Behind the screen of a kiosk robot the upper body needs a closed back, leaning 7 degrees, between two side cheeks 504 mm apart and about 260 mm high. Two braces stand behind it, with fixing points for 3.5 mm countersunk screws 239 mm to each side of the centre line, 25 and 205 mm above its foot line. A stop button with a 22 mm threaded body and a 29.5 mm collar passes through, 195 mm to the right of the centre line, seen from behind the robot, and 215 mm up; a metal bracket directly behind takes the blow when it is struck. Indoor temperatures vary by 20 degrees. Only one is wanted.

With the bracket taking the stop button's load, this is only a cover, and 3 mm PVC sheet routed to a rectangle is enough.

PVC grows noticeably: 503 mm x 0.00007 x 20 K = 0.7 mm. I make the sheet 503 mm wide, so 0.5 mm stays free at each cheek and its edges don't press on them. Its height is 259 mm.

The button's hole is 24 mm, 1 mm larger all round than the threaded body, so the sheet can move without pressing on the button. The 29.5 mm collar hides the gap.

Countersunk 3.8 mm holes would take the screws flush with the face, but also pin the sheet at both sides, 478 mm apart: over 20 K it grows 478 mm x (0.00007 - 0.000023) x 20 K = 0.45 mm more than the aluminium frame behind it, and would bow by about 9 mm. So the four holes are plain 5 mm ones, with raised cup washers on the face under the heads of the countersunk screws, driven only lightly; that leaves 0.75 mm all round each screw. Even if the tightened button holds the sheet fast, this is enough: the farthest screw is 474 mm from it, and the sheet moves 0.45 mm there. The washers lift the heads by 2 to 3 mm, so the screws are 13 mm long. A single routing set-up gives the outline and all five holes.

CAD program (build123d, mm):

```python
"""Recess lining.

The origin is the middle of the sheet's lower edge, on its inner face, 0.5 mm above the foot line.
x runs to the right as seen from behind the robot, y up the sheet, z out through its outer face.
RIGHT and the places of button and screws are in the robot's own axes, whose x runs to the right as seen from its front.
"""

from build123d import *

RIGHT, BACK, UP = Vector(1, 0, 0), Vector(0, 1, 0), Vector(0, 0, 1)
HIGH = (Align.CENTER, Align.CENTER, Align.MAX)
FRAME_X = 252
FRAME_REAR = 395
FRAME_TOP = 434
WALL = 2
RAIL_X = FRAME_X - WALL
LINING_HOLE = 5  # wide, so that the sheet can grow; raised cup washers go under the screws' heads
PANEL_T = 3
LID_T = 4
LID_Z = FRAME_TOP + LID_T
REAR_Y = FRAME_REAR + PANEL_T
SEAM = 0.5
REAR_LEAN = 7  # of the recess lining
BRACE_L = 230
LINING_L = 259
STOP_BUTTON_X, STOP_ALONG = -195, 215


def facing(point, out, across=None):
    """A place whose z axis points out of the work: the way a fastener comes from."""
    return Plane(origin=point, x_dir=across, z_dir=out).location


def other_side(place):
    """The matching place on the left, for a piece that is symmetric or mirrored about its own YZ plane."""
    plane = Plane(place)
    flip = lambda v: Vector(-v.X, v.Y, v.Z)
    return facing(flip(plane.origin), flip(plane.z_dir), -flip(plane.x_dir))


def both(*places):
    return [*places, *map(other_side, places)]


UP_REAR, INTO_REAR = UP.rotate(Axis.X, -REAR_LEAN), -BACK.rotate(Axis.X, -REAR_LEAN)


def rear(x, along, deep):
    """A point so far up the recess lining's outer face, and so deep inside it."""
    return Vector(x, REAR_Y, LID_Z) + UP_REAR * along + INTO_REAR * deep


LINING_AT = facing(rear(0, SEAM, PANEL_T), -INTO_REAR, -RIGHT)
STOP_BUTTON_AT = facing(rear(STOP_BUTTON_X, STOP_ALONG, 0), -INTO_REAR, RIGHT)
LINING_SCREWS = both(*[facing(rear(RAIL_X - 11, along, 0), -INTO_REAR) for along in (25, BRACE_L - 25)])


def drill(at, places, d, depth=14, sink=0):
    """Holes under the given fasteners, in the piece that stands at `at`; sink: the diameter of a 90 degree countersink."""
    with Locations(*[at.inverse() * place for place in places]):
        Cylinder(d / 2, depth, align=HIGH, mode=Mode.SUBTRACT)
        if sink:
            Cone(d / 2, sink / 2, (sink - d) / 2, align=HIGH, mode=Mode.SUBTRACT)


def seen(at, *points):
    """Points of the product, as the piece that stands at `at` has them in its XY plane."""
    return [tuple(Plane(at).to_local_coords(Vector(point)))[:2] for point in points]


def block(x, y, z, mode=Mode.ADD):
    """A box from the first to the second figure of each pair."""
    with Locations((sum(x) / 2, sum(y) / 2, sum(z) / 2)):
        Box(abs(x[1] - x[0]), abs(y[1] - y[0]), abs(z[1] - z[0]), mode=mode)


with BuildPart() as lining:
    block((SEAM - FRAME_X, FRAME_X - SEAM), (0, LINING_L), (0, PANEL_T))
    with BuildSketch():
        with Locations(*seen(LINING_AT, STOP_BUTTON_AT.position)):
            Circle(12)
    extrude(amount=PANEL_T, mode=Mode.SUBTRACT)
    drill(LINING_AT, LINING_SCREWS, LINING_HOLE)

result = lining.part
```
